This short shaft brings the drive from a toothed belt into the strain wave gear of a robot's wrist. Positions are along its axis, from the middle of the arm outward.

- 3.5 to 27.9 mm: hub of the wave generator, 14 mm bore with a flat 6 mm from the axis.
- 32 to 41 and 53 to 62 mm: two 6002 ball bearings, 15 × 32 × 9.
- 62 to 85 mm: belt pulley, plain 14 mm bore, held by one M4 set screw at 81 mm. Its hub should rest against the outer bearing's inner ring.

The shaft enters from the wave generator's side, with the inner bearing already in its housing. The belt brings 8 N m at most, at about 400 rpm, and the drive reverses constantly. The space is closed and greased. Twelve a year.

The order of entry fixes the steps: the largest diameter must lie between the wave generator and the first bearing. A 19 mm collar from 27.9 to 32 mm does that, and stops both.

The bearing journal is 15.01 mm, a light press, because a loose ring would creep as it turns under the belt's pull. It ends at 61.5 mm, half a millimetre inside the outer bearing's face, so the pulley meets the ring and not the step.

Both ends are 13.96 mm and slide into their 14 mm bores. A flat runs under the whole wave generator and matches the one in its bore. A second flat, over the last 8 mm, takes the pulley's set screw.

That screw alone is too weak to drive the shaft. An M4 holds about 1.7 kN at the shaft's surface, or 1,700 × 7 = 12 N m at rest; with a factor of 4 for a reversing load that leaves 3 N m, and the belt brings 8. If it slipped, the motor's brake would no longer hold the wrist. So a parallel key 5 × 5 × 16 drives the shaft, in a keyway 5 mm wide and 3 mm deep from 66 to 82 mm, opposite the flat. It is laid in once the outer bearing is on. The screw only keeps the pulley from sliding off. On the 11 mm left under the keyway, 8 N m makes about 31 N/mm², and about 42 on the 9.9 mm left where the flat lies opposite; C45 bears both easily.

The pulley's plain bore needs a keyway to match, 5 mm wide and 2.3 mm deep, opposite its screw. That is asked of the pulley's designer, and the key can't be fitted without it. At its corners it leaves only 0.4 mm of the 20 mm boss that meets the bearing, but no key bears there. Along its straight 11 mm the key presses on the pulley with 8,000 / 7 / (11 × 2) = 52 N/mm², which aluminium bears.

C45 turned from bar is ample. In the plain 14 mm round, 8 N m makes 16 × 8,000 / (π × 13.96³) = 15 N/mm², and the flats raise it only a little. The flats and the keyway are milled afterwards.

CAD program (build123d, mm):

```python
"""Input shaft."""

from build123d import *

FIT = 0.04  # taken off a shaft or spigot that slides or runs in its bore
SNUG = 0.01
LEAD_IN = 0.5
FRONT_BEARING = (15, 32, 9)
FLAT_DEPTH = 1
BOOM_W = 100
WRIST_CHEEK_T = 12
PULLEY_X = 65
SPLINE_X = 3.5
WAVE_BORE = 14
WAVE_HUB_X = 27.9
INPUT_BEARING_X = (32, 53)
ADD, CUT = Mode.ADD, Mode.SUBTRACT


def outline(points):
    """A polygon; a third number rounds that corner, or chamfers it if it is negative."""
    with BuildSketch(mode=Mode.PRIVATE) as sketch:
        flat = [p[:2] for p in points]
        area = sum(a[0] * b[1] - a[1] * b[0] for a, b in zip(flat, flat[1:] + flat[:1]))
        Polygon(*(flat if area > 0 else flat[::-1]), align=None)
        for u, v, size in (p for p in points if len(p) > 2 and p[2]):
            corner = sketch.vertices().sort_by_distance((u, v, 0))[0]
            fillet(corner, size) if size > 0 else chamfer(corner, -size)
    return sketch.sketch


def block(x0, x1, y0, y1, z0, z1, mode=ADD):
    with Locations(((x0 + x1) / 2, (y0 + y1) / 2, (z0 + z1) / 2)):
        Box(abs(x1 - x0), abs(y1 - y0), abs(z1 - z0), mode=mode)


def turned(profile, mode=ADD):
    """A revolve about z from corners (diameter, z) or (diameter, z, chamfer)."""
    revolve(Plane.XZ * outline([(p[0] / 2, p[1], -p[2] if len(p) > 2 else 0) for p in profile]), Axis.Z, mode=mode)


WRIST_X = BOOM_W / 2
WRIST_OUT = WRIST_X + WRIST_CHEEK_T
PULLEY_L = 20
PULLEY_KEY, KEYWAY_DEPTH = (5, 5, 16), 3  # width, height and length of the key, and its depth in the shaft

first, end = INPUT_BEARING_X[0], PULLEY_X + PULLEY_L
with BuildPart() as shaft:
    turned([(0, SPLINE_X), (WAVE_BORE - FIT, SPLINE_X, LEAD_IN), (WAVE_BORE - FIT, WAVE_HUB_X), (19, WAVE_HUB_X), (19, first), (FRONT_BEARING[0] + SNUG, first), (FRONT_BEARING[0] + SNUG, WRIST_OUT - 0.5),
            (WAVE_BORE - FIT, WRIST_OUT - 0.5), (WAVE_BORE - FIT, end, LEAD_IN), (0, end)])
    block(-9, 9, WAVE_BORE / 2 - FLAT_DEPTH - FIT, 9, SPLINE_X, WAVE_HUB_X, CUT)
    block(-9, 9, WAVE_BORE / 2 - FLAT_DEPTH - FIT, 9, end - 8, end, CUT)
    with BuildSketch(Plane.XZ.offset((WAVE_BORE - FIT) / 2 - KEYWAY_DEPTH)):  # the pulley's keyway, opposite the flats
        with Locations((0, PULLEY_X + 1 + PULLEY_KEY[2] / 2)):
            SlotOverall(PULLEY_KEY[2], PULLEY_KEY[0], rotation=90)
    extrude(amount=PULLEY_KEY[1], mode=CUT)

result = shaft.part
```
